This part joins a drive wheel to the gearmotor shaft of an indoor robot. Measured outward from the shaft's shoulder, which is 15 mm across, the 12 mm shaft ends at 29.5 mm and has an M5 thread in its end. A 4 mm wide key, 20 mm long, lies from 5 to 25 mm and stands 1.5 mm proud. The wheel's 5 mm web has its inner face at 24 mm, a 28.05 mm centre bore and four 5.5 mm holes on a 42 mm circle; openings for a screwdriver begin outside a 64 mm circle and must stay clear. The wheel carries about 100 N and a peak torque of 9.6 N m, in both directions. We need 300 a year.

The torque has to pass from a small key to a wheel that must run true. I turn the hub from free-cutting steel, with spigot, flange and bore cut in one chucking so that they share an axis.

At 9.6 N m the key pushes with 9.6 / 0.006 = 1,600 N. On 1.5 mm of height and the key's 16 mm of straight side that is 67 MPa, which steel takes easily. The keyway reaches 7.8 mm from the axis, 0.3 mm above the key, and the 28 mm neck leaves 6.2 mm of metal over it.

The 56 mm flange stays inside the 64 mm circle. It is 8 mm thick and has four M5 threads, each taking 9.6 / 0.021 / 4 = 114 N. A 27.95 mm spigot centres the wheel. The hub is 30 mm long, 0.5 mm more than the shaft inside it, so a screw and washer in the shaft's end clamp the hub against the shoulder.

CAD program (build123d, mm):

```python
"""Wheel hub."""

import math
from build123d import *

LEAD_IN = 0.5
WHEEL_X = 200
WHEEL_PCD = 42
SHAFT_D = 12
KEY = (4, 20)
HUB_X, HUB_L, HUB_D, HUB_FLANGE, KEYWAY = 176, 30, 28, (56, 8), SHAFT_D / 2 + 1.8
HUB_WEB = WHEEL_X - HUB_X
HUB_STEPS, HUB_BORE = [(HUB_D, 0, HUB_WEB - HUB_FLANGE[1]), (HUB_FLANGE[0], HUB_WEB - HUB_FLANGE[1], HUB_WEB), (HUB_D - 0.05, HUB_WEB, HUB_L)], [(SHAFT_D, 0, HUB_L)]
CUT = Mode.SUBTRACT


def sin(angle):
    return math.sin(math.radians(angle))


def cos(angle):
    return math.cos(math.radians(angle))


def circle_of(d, turns):
    return [(d / 2 * cos(a), d / 2 * sin(a)) for a in turns]


WHEEL_SCREWS = circle_of(WHEEL_PCD, range(45, 360, 90))


def stepped(steps, bore=False):
    """The outline (r, z) of turned steps (diameter, from z, to z), with a chamfer on each corner that stands out."""
    way, points = -1 if bore else 1, []
    for k, (d, z0, z1) in enumerate(steps):
        start = k == 0 or way * (d - steps[k - 1][0]) > 4 * LEAD_IN
        end = k == len(steps) - 1 or way * (d - steps[k + 1][0]) > 4 * LEAD_IN
        points += [(d / 2 - way * LEAD_IN, z0), (d / 2, z0 + LEAD_IN)] if start else [(d / 2, z0)]
        points += [(d / 2, z1 - LEAD_IN), (d / 2 - way * LEAD_IN, z1)] if end else [(d / 2, z1)]
    return points


def revolved(outside, inside=None, mode=Mode.ADD):
    """Revolves what lies between two outlines about z; without an inside it is solid."""
    with BuildSketch(Plane.XZ) as section:
        Polygon(*outside, *(inside or [(0, outside[0][1]), (0, outside[-1][1])])[::-1], align=None)
    revolve(section.sketch, Axis.Z, mode=mode)


def turned(steps, bore):
    with BuildPart() as part:
        revolved(stepped(steps), stepped(bore, True))
    return part.part


with BuildPart() as part:
    add(turned(HUB_STEPS, HUB_BORE))
    with BuildSketch():
        Rectangle(KEYWAY, KEY[0], align=(Align.MIN, Align.CENTER))  # keyway to DIN 6885
        with Locations(*WHEEL_SCREWS):
            Circle(5 / 2)
    extrude(amount=HUB_L, mode=CUT)

result = part.part
```
